- Job: carries a quarter turn from the button on the inside of a door to a lock cam in the outside knob, through a hollow spindle.
- Datum: outside door face, + outward.
- Spindle: 5.6 mm square inside, with a 5.2 mm round eye at its inner end. The bar turns freely in both.
- Lock slide: lies between spindle and cam, and doesn't turn with the bar. The bar passes through its 5 mm round hole and must turn freely there too.
- Cam: drives through a floor between +25 and +28 mm, slotted to suit. A shield at +30.9 mm closes the space above it, which is 3.3 mm wide between two ribs. The bar must stay captive there.
- Button: drives through a slotted web, at -71 to -75.5 mm in a 35 mm door and -81 to -85.5 mm in a 45 mm door. In the thinner door the space behind the web ends at -88.5 mm.
- Torque 0.06 N m; twist below 3 degrees.
- One per set, 200,000 a year.

One length has to suit every door, so the bar slides through the button's web instead of being cut to fit. It ends at -87 mm. That fills the web in a 45 mm door and leaves 1.5 mm behind it in a 35 mm door.

I blank it from 1.5 mm spring steel strip and zinc-plate it. The section is 4.5 x 1.5 mm, with a diagonal of 4.74 mm, so it turns inside the lock slide's 5 mm hole, the tightest place, with 0.26 mm to spare, and inside the 5.2 mm eye. Over the 106 mm between cam and button, 0.06 N m twists it by 60 x 106 / (79,000 x 4.0) = 0.02 rad, or 1.2 degrees.

A 7 mm wide head, 2.7 mm long, sits between cam and shield with 0.2 mm of play, so the bar can't slip out either way. The far end has 1.5 mm corner radii to find the button's slot.

CAD program (CadQuery, mm):

```python
"""Locking bar."""

import cadquery as cq

PLATE_T = 1.5
CORNER = 0.8
PLAY = 0.1
BAR_W, BAR_HEAD, BAR_END = 4.5, 7, -87  # locking bar
CAM_Z = 28
PLUG_REAR = 32
SHIELD_T = 1
SHIELD_Z = PLUG_REAR - PLAY - SHIELD_T

bar = (
    cq.Workplane("XY", origin=(0, 0, BAR_END))
    .box(BAR_W, PLATE_T, CAM_Z - BAR_END, centered=(True, True, False))
    .edges("|Y and <Z")
    .fillet(1.5)
)

head = (
    cq.Workplane("XY", origin=(0, 0, CAM_Z))
    .box(BAR_HEAD, PLATE_T, SHIELD_Z - 2 * PLAY - CAM_Z, centered=(True, True, False))
    .edges("|Y")
    .fillet(CORNER)
)

result = bar.union(head)
```
